- Job: turn a toy robot's wheel turret back to straight ahead from any angle, both ways round.
- Torque wanted: about 6 N mm at straight ahead and 8 N mm elsewhere. More would stop the one driven tyre from swinging the turret at a wall.
- Pivot: 5 mm acetal, with a flat 2.05 mm off the axis that faces straight back. The cam rests on a shoulder there.
- Follower: a 9 mm roller, 3 mm thick, on a 27 mm lever. The lever's pivot is 26.5 mm to the side of the turret's axis and 14 mm behind it. It swings 23°, and takes the roller's centre from 8.6 to 19.4 mm behind the axis.
- Spring: acts 13.5 mm from the lever's pivot, with 1.9 N rising to 7.1 N over 5.4 mm.
- Height: fixed faces lie 0.3 mm below the shoulder and 3.1 mm above it.
- Greased, indoors; 100,000 a year.

The spring stores (1.9 + 7.1)/2 × 5.4 = 24 N mm over the full lift. Spread over half a turn, 3.14 rad, that gives 7.6 N mm, so the spring suits the torque asked for. What remains is to spread it evenly.

The outline is therefore a heart, 3.9 mm from the axis at the notch and 14.9 mm opposite. The lift slows as the spring's force grows. My rule for that takes the force as doubling, though it rises 3.7 times, so alone it would give only about 5 N mm at the notch. I therefore steepen the first part, fading over 40°, to reach 6. Each flank is worked out for its own direction, because the roller moves on an arc.

A free-form outline costs nothing extra in a mould, and acetal wears little under a roller. The cam is 2.8 mm thick, which leaves 0.3 mm above it.

Its bore is 0.16 mm smaller than the pivot for a press fit, with a matching flat. As the flat faces the notch, 1.9 mm of wall remains there.

The model, in build123d:

```python
"""Centring cam. A heart, in whose notch the roller lies when the turret points straight ahead."""

import math
from build123d import *

TURRET_Y = -21
PIVOT_D = 5
PIVOT_FLAT = 2.05
PIVOT_TOP = 32.2
WHEEL_WELL_TOP = 24.8
CAM_Z = 26.7
CAM_T = 2.8
CAM_PRESS = 0.16
ROLLER_D = 9
CAM_NOTCH = (0.06, 40)  # how much the notch is steepened, and the degrees over which that fades
FOLLOWER_L = 27
FOLLOWER_SWING = 23
GEARBOX_POSTS = [(x, TURRET_Y + y) for x, y in ((-26.5, 14), (28.8, 4.7), (0, 35.3))]  # the centring lever turns on the first
Y = Vector(0, 1, 0)
Z = Vector(0, 0, 1)


def shape(points, radius=0.0, inset=0.0):
    """A polygon on the XY plane, moved in by inset, with its corners rounded."""
    corners = [Vector(*p) for p in points]
    if sum(a.cross(b).Z for a, b in zip(corners, corners[1:] + corners[:1])) < 0:
        corners.reverse()
    normals = [Z.cross(b - a).normalized() for a, b in zip(corners, corners[1:] + corners[:1])]
    face = Face(Wire.make_polygon([p + (a + b) * inset / (1 + a.dot(b)) for p, a, b in zip(corners, normals[-1:] + normals, normals)]))
    return face.fillet_2d(radius, face.vertices()) if radius else face


def oblong(x0, x1, y0, y1, radius=0.0):
    return shape([(x0, y0), (x1, y0), (x1, y1), (x0, y1)], radius)


def prism(face, plane, start, end, draft=0.0):
    """An outline drawn along the plane's normal from start to end, narrowing on its way by the draft."""
    way = face.normal_at() * abs(end - start)
    solid = Solid.extrude_taper(face, way, draft) if draft else Solid.extrude(face, way)
    return plane.offset(start) * (solid if solid.center().Z * (end - start) > 0 else solid.mirror(Plane.XY))


def turned(points, arc=360, axis=Axis.Z, plane=Plane.XZ):
    """A polygon of radii and heights, revolved."""
    return Solid.revolve(plane * shape(points), arc, axis)


def pivot_flat(grow=0.0):
    """What is cut from the pivot to key the centring cam; the cam stops on its shoulder."""
    return prism(oblong(-PIVOT_D, PIVOT_D, PIVOT_FLAT + grow, PIVOT_D), Plane.XY, CAM_Z, PIVOT_TOP)


def bore(d, low, high):
    """A shaft's hole, with a lead-in at each end."""
    return turned([(0, low), (d / 2 + 0.3, low), (d / 2, low + 0.3), (d / 2, high - 0.3), (d / 2 + 0.3, high), (0, high)])


FOLLOWER_PIVOT = Vector(*GEARBOX_POSTS[0], WHEEL_WELL_TOP)


def on_follower(along, across=0.0, lift=0.0):
    """A point on the underside of the centring lever, when it is lifted by that part of its swing."""
    return FOLLOWER_PIVOT + Vector(along, across).rotate(Axis.Z, FOLLOWER_SWING * (lift - 0.5))


def roller_path(turn):
    """The roller's centre as the cam sees it. The lift slows as the spring's force grows, which keeps the torque nearly even."""
    share, fade = CAM_NOTCH
    work = (1 - share) * abs(turn) / 180 + share * (1 - math.exp(-abs(turn) / fade))
    at = on_follower(FOLLOWER_L, lift=math.sqrt(1 + 3 * work) - 1)
    return Vector(at.X, at.Y - TURRET_Y).rotate(Axis.Z, -turn)


def cam_flank(side):
    turns = [side * (0.1 + 177 * (k / 12) ** 1.3) for k in range(13)]
    return [roller_path(turn) + (roller_path(turn + 0.05) - roller_path(turn - 0.05)).normalized().cross(Z) * ROLLER_D / 2 for turn in turns]


right, left, notch = cam_flank(1), cam_flank(-1), roller_path(0) - Y * (ROLLER_D / 2 + 0.2)
with BuildPart() as cam:
    with BuildSketch():
        with BuildLine():
            Spline(right)
            Line(right[-1], left[-1])
            Spline(left)
            ThreePointArc(left[0], notch, right[0])
        make_face()
    extrude(amount=CAM_T, dir=Z)
    add(bore(PIVOT_D - CAM_PRESS, 0, CAM_T) - pivot_flat(-CAM_PRESS / 2).translate((0, 0, -CAM_Z)), mode=Mode.SUBTRACT)

result = cam.part
```
